We need 3,000 a year of the rigid arm of a tow-bar fork, which joins the hub to the socket that sits on one aircraft lug. Take the handle's locking pin as datum, with the handle's axis running forward from it: the hub is a 25 mm round on that axis, reaching 82 mm forward, and the socket is a 24 mm round, 48 mm long, lying crosswise with its middle 602 mm forward and 68.5 mm to the side. A 6 mm spring peg stands 355 mm forward, its axis crossing the fork's plane 63 mm to the side and leaning 30° outward. The lug loads the socket with 1,030 N fore and aft, and the spring pulls up to 57 N. The 19 mm handle slides forward along its axis to 550 mm, and the 6.35 mm pin can also enter from this side at the datum. The bar is left out in rain.

A bent tube with welded ends reaches both neighbours without a die. It is S355, 17 mm with a 1.5 mm wall. It starts 8 mm ahead of the datum, clear of the side pin, and leaves the hub at 8°, so a milled saddle nearly 40 mm long gives the weld its length. Just ahead of that weld the load acts 47 mm off the tube's axis: 1,030 × 47 / 260 mm³ = 186 MPa, plus 14 MPa direct, against a yield of 355 MPa.

At 350 mm the arm straightens to 2.5°, on a bend radius of 600 mm that doesn't flatten the tube. Its tip is saddled for the socket.

The 6.1 mm peg hole goes through one wall only, so the far wall can stop the peg. A 4 mm hole underneath, just behind the socket, lets water out.

The model, in FreeCAD:

```python
"""Fixed arm."""

import FreeCAD as App
import Part
from FreeCAD import Vector
from math import cos, degrees, radians, sin, sqrt, tan

WALL = 1.5  # of the arm's tube
SLEEVE_D = 25
SLEEVE_FRONT = -82
ARM_D, ARM_BEND_R, KNEE_X = 17, 600, -350
ROOT, FIXED_SLANTS = Vector(-8, 15.5, 0), (8, 2.5)
ARM_EAR = 9.5  # the saddle's ears end so far short of the socket's axis
DRAIN_D, DRAIN_X = 4, -584  # under the arm's low end, just clear of the socket's weld
SOCKET_D, SOCKET_L, SOCKET_X, SOCKET_Y = 24, 48, -602, 68.5  # x and y: the middle of the fixed socket
SPRING_X = -355
FIXED_LEAN = 30
HOOK_HOLE = 6.1


def reach(start, slant, x):
    """The point at x on a leg that runs forward from start, slanting toward +y."""
    return Vector(x, start.y + (start.x - x) * tan(radians(slant)), 0)


FIXED_KNEE = reach(ROOT, FIXED_SLANTS[0], KNEE_X)
FIXED_END = reach(FIXED_KNEE, FIXED_SLANTS[1], SOCKET_X + ARM_EAR)

# The bend at the knee, tangent to both legs
ROOT_SLANT = radians(FIXED_SLANTS[0])
END_SLANT = radians(FIXED_SLANTS[1])
BEND_TRIM = ARM_BEND_R * tan((ROOT_SLANT - END_SLANT) / 2)
BEND_CENTRE = Vector(
    FIXED_KNEE.x + BEND_TRIM * cos(ROOT_SLANT) - ARM_BEND_R * sin(ROOT_SLANT),
    FIXED_KNEE.y - BEND_TRIM * sin(ROOT_SLANT) - ARM_BEND_R * cos(ROOT_SLANT),
    0,
)


def bend_point(slant):
    """The point of the bend where the centre line has this slant, in radians."""
    return BEND_CENTRE + Vector(ARM_BEND_R * sin(slant), ARM_BEND_R * cos(slant), 0)


def bent_rod(radius):
    """A solid rod along the arm's centre line: leg, bend, leg."""
    bend_start, bend_end = bend_point(ROOT_SLANT), bend_point(END_SLANT)
    root_leg = bend_start - ROOT
    front_leg = FIXED_END - bend_end
    disc = Part.Face(Part.Wire(Part.Circle(bend_start, root_leg, radius).toShape()))
    bend = disc.revolve(BEND_CENTRE, Vector(0, 0, 1), degrees(ROOT_SLANT - END_SLANT))
    return Part.makeCylinder(radius, root_leg.Length, ROOT, root_leg).multiFuse(
        [bend, Part.makeCylinder(radius, front_leg.Length, bend_end, front_leg)]
    )


# The spring's hook sits within the bend, the drain on the front leg
HOOK_Y = BEND_CENTRE.y + sqrt(ARM_BEND_R**2 - (SPRING_X - BEND_CENTRE.x) ** 2)

FIXED_HOOK = Vector(SPRING_X, HOOK_Y, 0)
HOOK_DIR = Vector(0, sin(radians(FIXED_LEAN)), cos(radians(FIXED_LEAN)))
FIXED_DRAIN = reach(FIXED_KNEE, FIXED_SLANTS[1], DRAIN_X)
DRAIN_DIR = Vector(0, 0, -1)

# A bent tube with a saddle for its socket, a hole for its hook and a drain
arm = bent_rod(ARM_D / 2).cut(bent_rod(ARM_D / 2 - WALL))

socket = Part.makeCylinder(
    SOCKET_D / 2,
    SOCKET_L,
    Vector(SOCKET_X, SOCKET_Y - SOCKET_L / 2, 0),
    Vector(0, 1, 0),
)
arm = arm.cut(socket)

for place, direction, d in (
    (FIXED_HOOK, HOOK_DIR, HOOK_HOLE),
    (FIXED_DRAIN, DRAIN_DIR, DRAIN_D),
):
    arm = arm.cut(Part.makeCylinder(d / 2, ARM_D, place, direction))

sleeve = Part.makeCylinder(
    SLEEVE_D / 2, -SLEEVE_FRONT, Vector(SLEEVE_FRONT, 0, 0), Vector(1, 0, 0)
)
arm = arm.cut(sleeve)  # long saddle for the sleeve

result = arm.removeSplitter()
Part.show(result)
```
